The first segment of a robot thumb swings on one pin and carries the knuckle on another. Take y along the swing pin, x toward the knuckle, and the hub's middle as origin.

- Swing: a fixed 4 mm pin. The bracket's inner faces lie at y −10.1 and 5.1, and the hub has y −5 to 5. A 5 wide pinion lies against its −y face, and drives it through a 2.5 pin at x 4.2, with 1.54 N m.
- Knuckle: a 2.5 pin along z at x 22, held in cheeks 16.4 apart that turn about it.
- A pinion of 11 pitch radius sits on that pin, between z −4.7 and 0.3, with a small hub on to −8.1. It must stay fixed to this segment by a 2.5 pin at x 13.8, y −1, against 2.4 N m.
- A 0.9 steel rope winds on a 5 mm radius about the knuckle, at z 4.6. It ends here, with a pull of up to 161 N.

Build 20 a year.

Two pivots at right angles, a drum and two pinned gears meet in a few centimetres, so I mill the part from a block of 7075 and make its holes in a jig.

The lug is 16.2 wide, which leaves 0.1 at each cheek. Beyond x 9.5 everything below z 0.3 is cut away for the pinion. The 7.8 mm that remain end in a round nose of 5 radius, which is itself the rope's drum. The rope passes a 2 mm hole, and an M2.5 set screw from the side presses it on the hole's floor. The loaded rope turns a right angle over the hole's −y mouth, where a sharp edge would cut its wires, so that mouth is rounded to 0.5 radius, which ends 0.25 short of the screw's thread. At the +y mouth the rope turns only some 30° off the drum. The same radius takes just 0.02 mm off under the rope there, so I have that edge rounded by hand with abrasive cord before the rope goes in.

Pivot holes are reamed 0.03 over the pin, and the gears' pin holes 0.02 under. The knuckle's pinion loads its cross pin with 2.4 N m / 8.3 mm = 290 N, and the swing's pinion loads its own with more, 1.54 N m / 4.2 mm = 367 N. Over 5 mm of a 2.5 pin that is about 23 and 29 MPa on average, and several times as much at the hole's edge, since each pin is held at one end only. 7075 bears that.

The part in CadQuery (millimetres):

```python
"""Thumb base."""

import math
import cadquery as cq

DOWEL_TIGHT, DOWEL_SLIP = -0.02, 0.03  # reamed holes for m6 dowels, from the nominal size
PIN = 2.5  # hardened m6 dowels; every pivot lies in metal
PIN_TIGHT, PIN_RUNS = PIN + DOWEL_TIGHT, PIN + DOWEL_SLIP
THUMB_GEAR_PIN = (-8.2, -1)  # place of the driving pin
SWING_GEAR_BORE, SWING_GEAR_PIN = 4, (4.2, 0)
PINION_W = 5
ACTUATOR = (32.5, 12, 13)
ROPE, ROPE_HOLE, ROPE_SCREW, DRUM_R = 0.9, 2, 2.5, 5
ROPE_SCREW_PITCH = 0.45
DRUM_CLAMP, DRUM_Z = (-5.2, -3), 4.6  # where the rope is clamped; its lane
SLOT_R = 2.1
SWING_HUB = 10
THUMB_OUT = 22
THUMB_CHEEKS = (16.4, 20)
THUMB_LUG = 16.2
THUMB_LANE = (ACTUATOR[1] - THUMB_CHEEKS[0]) / 2  # the bending actuator lies against one cheek

half = SWING_HUB / 2
top = THUMB_LUG / 2

# An outline with a round end, and the cutter's radius where they meet at an angle
neck = 1.5
meet = THUMB_OUT - math.sqrt(DRUM_R**2 - neck**2)
base = (
    cq.Workplane("XY", origin=(0, 0, -top))
    .moveTo(-4.5, -half)
    .lineTo(THUMB_OUT, -half)
    .threePointArc((THUMB_OUT + DRUM_R, 0), (meet, neck))
    .lineTo(10, neck)
    .lineTo(7, half)
    .lineTo(-4.5, half)
    .close()
    .extrude(THUMB_LUG)
    .edges("|Z and <X").chamfer(0.5)
    .edges(cq.selectors.NearestToPointSelector((10, neck, 0))).fillet(3)
    .edges(cq.selectors.NearestToPointSelector((7, half, 0))).fillet(1)
    .edges(cq.selectors.NearestToPointSelector((meet, neck, 0))).fillet(SLOT_R)
)

# Beyond this x, and below this z, the base makes room for the knuckle's pinion.
step_x, step_z = 9.5, THUMB_LANE + PINION_W / 2
base = base.cut(
    cq.Workplane("XY")
    .box(THUMB_OUT, 2 * SWING_HUB, THUMB_LUG, centered=(False, True, False))
    .translate((step_x, 0, step_z - THUMB_LUG))
)

# Reamed holes for the thumb's pivot and driving pin
lug_face = cq.Workplane("XY", origin=(0, 0, top))
base = base.copyWorkplane(lug_face).pushPoints([(THUMB_OUT, 0)]).hole(PIN_RUNS)
base = (
    base.copyWorkplane(lug_face)
    .pushPoints([(THUMB_OUT + THUMB_GEAR_PIN[0], THUMB_GEAR_PIN[1])])
    .hole(PIN_TIGHT)
)

# Reamed holes for the swing's shaft and driving pin
hub_face = cq.Workplane("XZ", origin=(0, -half, 0))
base = base.copyWorkplane(hub_face).pushPoints([(0, 0)]).hole(SWING_GEAR_BORE + DOWEL_SLIP)
base = base.copyWorkplane(hub_face).pushPoints([SWING_GEAR_PIN]).hole(PIN_TIGHT)

# The rope's way through the drum, on whose floor it lies, and the clamp screw's blind thread
clamp_x, clamp_y = THUMB_OUT + DRUM_CLAMP[0], DRUM_CLAMP[1]
rope_z = DRUM_Z + (ROPE_HOLE - ROPE) / 2
floor = top - DRUM_Z + ROPE / 2
base = base.copyWorkplane(hub_face).pushPoints([(clamp_x, rope_z)]).hole(ROPE_HOLE)
base = (
    base.copyWorkplane(lug_face)
    .pushPoints([(clamp_x, clamp_y)])
    .cboreHole(ROPE_SCREW - ROPE_SCREW_PITCH, ROPE_SCREW, floor - 0.6, floor + 0.1)
)

# the loaded rope turns over this mouth; the other is rounded by hand
base = base.edges(cq.selectors.NearestToPointSelector((clamp_x, -half, rope_z))).fillet(0.5)

result = base
```
